- Last gear of a toy car's drive; it turns the wheel's shaft at up to 780 rpm.
- Datum, mm: y along the shaft from mid-car.
- Mates with an acetal pinion: 14 teeth, module 0.5, 20 degrees, profile shift +0.2, spanning y 1.1 to 5. Centre distance 12.5; reduction 36:14.
- Shaft: knurled 4 mm seat from y 1.5, ending at a 7 mm collar at y 8.5, with a small fillet in the corner. The gear must not slip or creep.
- The housing's middle wall is at y 0.85.
- A neighbouring gear of 8.85 radius turns on the pinion's axis from y 5 to 7.4 and must not be touched.
- Peak torque 0.049 N m, both directions, with sudden reversals. Greased.
- 400,000 a year.

With 14 teeth on the pinion, the ratio sets 36 here. A profile shift of -0.2 balances the pinion's and keeps the 12.5 mm centres.

- Peak tooth force is 0.049 / 0.009 = 5.4 N. On a 2.9 mm face, with a form factor of about 0.38, bending is 5.4 / (2.9 x 0.5 x 0.38) = 10 MPa, which nylon 6 takes easily. Nylon also runs against acetal as an unlike pair.
- The teeth end at y 4.4, 0.6 mm short of the neighbouring gear. Beyond that only a 6.4 mm hub continues. Its 3.2 mm radius passes inside the 3.65 mm left by the neighbour.
- The hub runs on to the collar at y 8.5, which sets the gear's position and lengthens the grip. Its bore is 3.92 mm on the 4 mm knurl.
- A countersink clears the fillet at the collar.
- It is injection moulded through a pin gate on the flat face at y 1.5, midway between hub and teeth. There the gate's scar has 0.65 mm to the middle wall. On the hub's end at y 8.5 it would hold the gear off the collar, and the end at y 1.1 has only 0.25 mm to the wall.

The model, in CadQuery:

```python
"""Output gear. It is pressed onto its knurl as far as the shaft's collar. The program's z is the brief's y."""

import math
import cadquery as cq

MODULE, PRESSURE_ANGLE, BACKLASH = 0.5, 20, 0.12
STAGES = [(10, 30, 0.3), (12, 34, 0.3), (14, 36, 0.2)]  # pinion, wheel, profile shift: 21.9 to 1
GEAR_FROM = 1.1
GEAR_GAP = 0.6
OUTPUT_HUB_D = 6.4
SECOND_Y = 5
GRIP = 0.08
SEAT_D = 4
SHAFT_FROM = 1.5
THRUST_Y = (8.5, 9.7)


def tan(degrees):
    return math.tan(math.radians(degrees))


def involute(a):
    return math.tan(a) - a


def teeth(plane, count, shift):
    """An involute outline with a tooth on +x."""
    r, alpha = MODULE * count / 2, math.radians(PRESSURE_ANGLE)
    base, root, tip = r * math.cos(alpha), r - MODULE * (1.25 - shift), r + MODULE * (shift + (0.9 if shift > 0 else 1))
    thick = MODULE * (math.pi / 2 + 2 * shift * math.tan(alpha)) - BACKLASH / 2
    start, pitch = max(base, root), 2 * math.pi / count

    def at(q, s, n):
        half = thick / (2 * r) + involute(alpha) - involute(math.acos(min(base / q, 1)))
        a = n * pitch + s * half
        return q * math.cos(a), q * math.sin(a)

    outline = plane
    for k in range(count):
        outline = outline.lineTo(*at(root, -1, k)) if k else outline.moveTo(*at(root, -1, k))
        if root < start:
            outline = outline.lineTo(*at(start, -1, k))
        outline = (
            outline.threePointArc(at((start + tip) / 2, -1, k), at(tip, -1, k))
            .lineTo(*at(tip, 1, k))
            .threePointArc(at((start + tip) / 2, 1, k), at(start, 1, k))
        )
        if root < start:
            outline = outline.lineTo(*at(root, 1, k))
    return outline.close()


def hub_radius(z, draft=0.6):
    """The hub is widest at SHAFT_FROM and narrows toward both ends."""
    return OUTPUT_HUB_D / 2 - abs(z - SHAFT_FROM) * tan(draft)


wheel = teeth(cq.Workplane("XY", origin=(0, 0, SHAFT_FROM)), STAGES[2][1], -STAGES[2][2]).extrude(
    SECOND_Y - GEAR_GAP - SHAFT_FROM
)

hub = (
    cq.Workplane("XZ")
    .polyline([
        (0, GEAR_FROM),
        (hub_radius(GEAR_FROM), GEAR_FROM),
        (hub_radius(SHAFT_FROM), SHAFT_FROM),
        (hub_radius(THRUST_Y[0]), THRUST_Y[0]),
        (0, THRUST_Y[0]),
    ])
    .close()
    .revolve(360, (0, 0), (0, 1))
)

gear = (
    wheel.union(hub)
    .faces(">Z")
    .workplane(origin=(0, 0, THRUST_Y[0]))
    .cskHole(SEAT_D - GRIP, SEAT_D + 0.8, 2 * 40)
)

result = gear
```
